A reel of solder wire turns freely on this part, in front of an upright plate. All lengths are from the front of the plate.

- The plate is 4 mm thick and has one 6.6 mm hole, reached from behind.
- Reels are up to 60 mm wide and 70 mm in diameter, weigh up to 1 kg, and have bores of 15 to 17 mm. They must not rub on the plate.
- A loose collar keeps the reel on. It has a 10 mm bore, is 12 mm long and 18 mm across, and is fixed by a set screw halfway along. Its outer face should lie no more than 95 mm out.
- The wire may pull with 29 N if it jams.
- The operator changes reels often, from the front.
- Yearly need: 600.

The reel needs a smooth journal, a shoulder to keep it off the plate and a seat for the collar. All are round, so the part is turned from 6061 bar.

A 22 mm flange, 8 mm thick, stands on the plate. The 14 mm journal runs from there to 75 mm, which gives 67 mm for a 60 mm reel. A 9.9 mm spigot then carries the collar, whose outer face comes to 87 mm. The spigot stops 2 mm short of that face, and the set screw still lands on it, at 81 mm. Aluminium is soft, and reels are changed often: on a plain spigot, the burrs that the screw raises would fill the 0.05 mm gap, and the collar would stick. So the screw lands in a groove 9 mm in diameter, whose floor lies 0.5 mm below the collar's bore and leaves the burrs room. The groove runs from 78 to 84 mm, which gives an M4 screw 1 mm to spare on each side.

One M6 screw from behind holds everything, in a thread 14 mm deep. Weight and wire pull make 39 N at the middle of the journal, 41.5 mm out. To keep the flange from tipping, the screw needs 39 × 41.5 / 11 = 147 N of tension, little for an M6. The journal itself sees about 5 N/mm² at the flange.

The part in build123d (millimetres):

```python
"""Spool spindle."""

import math
from build123d import *

DOWN = (0, 0, -1)
ORIGIN = (0, 0, 0)
PITCH = {2: 0.4, 3: 0.5, 4: 0.7, 5: 0.8, 6: 1, 8: 1.25}
TAP_DRILL = {2: 1.6, 3: 2.5, 4: 3.3, 5: 4.2, 6: 5, 8: 6.8}
LEAD_IN = 0.3
SPINDLE_D = 10
SPINDLE_L = 87
COLLAR_L = 12
GROOVE_D, GROOVE_ZS = 9, (78, 84)  # keeps the set screw's burrs clear of the collar's bore


def outline(*corners, mode=Mode.ADD):
    twice_area = sum(a[0] * b[1] - a[1] * b[0] for a, b in zip(corners, corners[1:] + corners[:1]))
    Polygon(*(corners if twice_area > 0 else corners[::-1]), align=None, mode=mode)


def corners_at(sketch, *points):
    return [sketch.vertices().sort_by_distance((*p, 0))[0] for p in points]


def facing(points, way):
    return [Plane(p, z_dir=way).location for p in points]


def boss(points, way, d, length, mode=Mode.ADD):
    """A cylinder from each point along the way; a negative length goes into the face."""
    with Locations(*facing(points, way)):
        Cylinder(d / 2, abs(length), align=(Align.CENTER, Align.CENTER, Align.MIN if length > 0 else Align.MAX), mode=mode)


def recess(points, way, d, depth):
    boss(points, way, d, -depth, Mode.SUBTRACT)


def funnel(points, way, d, angle, below=0):
    with Locations(*(place * Pos(0, 0, -below) for place in facing(points, way))):
        Cone(0, d / 2, d / 2 / math.tan(math.radians(angle / 2)), align=(Align.CENTER, Align.CENTER, Align.MAX), mode=Mode.SUBTRACT)


def tap(points, way, m, depth, blind=True):
    recess(points, way, m, depth)
    if blind:
        recess(points, way, TAP_DRILL[m], depth + 2 * PITCH[m])
        funnel(points, way, TAP_DRILL[m], 118, depth + 2 * PITCH[m])


def stepped(start, *steps, bore=0, edge=LEAD_IN):
    """The half section of a round piece along z: each step is a diameter and the z at which it ends."""
    points, z = [(bore / 2, start)], start
    for d, end in steps:
        points += [(d / 2, z), (d / 2, end)]
        z = end
    with BuildSketch(Plane.XZ) as section:
        outline(*points, (bore / 2, z))
        if edge:
            chamfer(corners_at(section, points[1], points[-1]), edge)
    return section.sketch


with BuildPart() as spindle:
    revolve(stepped(0, (22, 8), (14, SPINDLE_L - COLLAR_L), (SPINDLE_D - 0.1, GROOVE_ZS[0]), (GROOVE_D, GROOVE_ZS[1]), (SPINDLE_D - 0.1, SPINDLE_L - 2)), Axis.Z)
    tap([ORIGIN], DOWN, 6, 14)

result = spindle.part
```
